- Turns a gearmotor's motion into the tipping of a robot's tray.
- Gearmotor shaft: 10 mm, with a 3 x 3 x 10 mm key to DIN 6885. Torque 7.5 N m rated, 15 N m peak.
- At 35 mm from the shaft, a shoulder screw with a 9.5 mm long M5 thread carries the link, on the face away from the motor.
- It swings 186° at up to 350° a second. At each end a flank lands on a plastic stop that spans radii of 22.5 to 36 mm.
- Two inductive sensors, 8 mm across with a range of 2 mm on steel, watch the motor-side face from 1 mm away, at a radius of 29 mm.
- It must not creep along the shaft.
- Dry indoor air; 1,500 a year.

The key decides the material. At 15 N m it presses with 15 / 0.005 = 3,000 N on about 1.2 x 10 mm of keyway flank, or 250 MPa. Mild steel, which yields at about 235 MPa, would have no margin, so I use 42CrMo4. Steel also suits the sensors: aluminium would cut their 2 mm range to below the 1 mm gap.

The shape is flat, so it is laser-cut from 10 mm plate, then reamed, tapped and broached. The thickness matches the key's length and the M5 thread.

A hub of 13 mm radius leaves 8 mm of metal round the shaft, and the keyway points along the arm, where there is more. The pin end has a radius of 9 mm. Straight tangents join the two, and give the stop a flat flank to bear on and the sensors a broad target.

An M4 set screw opposite the keyway grips the shaft and stops creep. Zinc plating keeps off rust.

CAD program (CadQuery, mm):

```python
"""Crank."""

import math
import cadquery as cq

LIFT_T = 10
CRANK_R = 35
CRANK_HUB, CRANK_END, KEY = 13, 9, (3, 3, 10)  # key to DIN 6885
HEAD_SHAFT = 10
KEYWAY = HEAD_SHAFT / 2 + 1.4


def polar(radius, angle, centre=(0, 0)):
    return centre[0] + radius * math.cos(math.radians(angle)), centre[1] + radius * math.sin(math.radians(angle))


def two_eyes(length, first, second):
    """Two circles on the x axis and their common tangents."""
    turn = math.degrees(math.acos((first - second) / length))
    return (
        cq.Workplane("XY")
        .moveTo(*polar(first, turn))
        .threePointArc((-first, 0), polar(first, -turn))
        .lineTo(*polar(second, -turn, (length, 0)))
        .threePointArc((length + second, 0), polar(second, turn, (length, 0)))
        .close()
    )


result = (
    two_eyes(CRANK_R, CRANK_HUB, CRANK_END)
    .extrude(LIFT_T)
    .faces(">Z")
    .workplane(origin=(0, 0, LIFT_T))
    .hole(HEAD_SHAFT)
    .pushPoints([(CRANK_R, 0)])
    .hole(2 * 2.5)
    # keyway to DIN 6885
    .moveTo(KEYWAY / 2, 0)
    .rect(KEYWAY, KEY[0])
    .cutThruAll()
)
result = result.cut(
    cq.Workplane("YZ", origin=(0, 0, LIFT_T / 2)).circle(2).extrude(-(CRANK_HUB + 1))
)
```
